All lines to a robot arm arrive at an iron box on its base. This panel closes the box's front and carries the connectors.

From the middle of the front, x to the side the cables come from, y up:

- Box rim: 510 x 190 mm with 20 mm corners, wall 14. It has M5 threads at x = 0 and ±200, y = ±88.
- An opening in the box's back, x = ±80, y = −50 to 55, leads the lines on.
- Three angled connectors, all with leads toward +x: power (M32 x 1.5, body 56 mm), signals (M25 x 1.5, body 32) and air (M16 x 1.5, body 20).
- A battery case, 76 mm square and 60 deep behind the panel, is put in from outside. It is held by four M4 screws on a 60 x 112 pattern.
- Card dust; plugs are pulled by hand.
- 60 a year.

A flat 4 mm S235 plate, laser cut to the rim's outline, closes the box with six M5 screws. Four millimetres gives the connectors' 1.5 mm threads more than two and a half turns and the M4 threads nearly six, so no loose nuts are needed behind the panel.

The leads all leave sideways, so the connectors must not sit in one row. I set them at different heights: power at y = −46, signals at 18, air at 64. The bodies then pass one another with 20 mm in both gaps. They are also stepped in x, at 45, 0 and −45. The middles of power and signals lie in front of the opening at the back. Air's middle lies 9 mm above it, and its hose bends down to it.

The gaps are set by the plugs being pulled by hand: a finger needs about 20 mm. Heights of −38, 12 and 42 would keep all three middles in front of the opening, but leave the signals plug only 6 mm to the power connector and 4 mm to air.

The battery case goes to x = −175, away from the leads, in a 77 mm square window with 0.5 mm of play each side. Its four M4 threads are tapped in the plate.

CAD program (CadQuery, mm):

```python
"""Connector panel."""

import cadquery as cq

CLEARANCE = {3: 3.4, 4: 4.5, 5: 5.5, 6: 6.6, 8: 9, 10: 11, 12: 13.5, 16: 17.5, 20: 22}


def grid(us, vs):
    return [(u, v) for u in us for v in vs]


BOX_W = 510
BOX_H = 190
PANEL_SCREWS = grid((-200, 0, 200), (7 - BOX_H / 2, BOX_H / 2 - 7))
PANEL_T = 4
# Power, signals, air: their heights leave 20 between the bodies, for fingers
SOCKETS = [((45, -46), 32), ((0, 18), 25), ((-45, 64), 16)]
BATTERY_X = -175
CASE_HALF = 38
BATTERY_MOUNT = [(BATTERY_X + u, v) for u, v in grid((-30, 30), (-56, 56))]

battery_window = (
    cq.Workplane("XY", origin=(BATTERY_X, 0, 0))
    .rect(2 * CASE_HALF + 1, 2 * CASE_HALF + 1)
    .extrude(PANEL_T)
    .edges("|Z")
    .fillet(8)
)

plate = (
    cq.Workplane("XY")
    .rect(BOX_W, BOX_H)
    .extrude(PANEL_T)
    .edges("|Z")
    .fillet(20)
    .cut(battery_window)
    .faces(">Z")
    .workplane(origin=(0, 0, PANEL_T))
    .pushPoints(PANEL_SCREWS)
    .hole(CLEARANCE[5])
    .pushPoints(BATTERY_MOUNT)
    .hole(4)
)
for at, thread in SOCKETS:
    plate = plate.pushPoints([at]).hole(thread)

result = plate
```
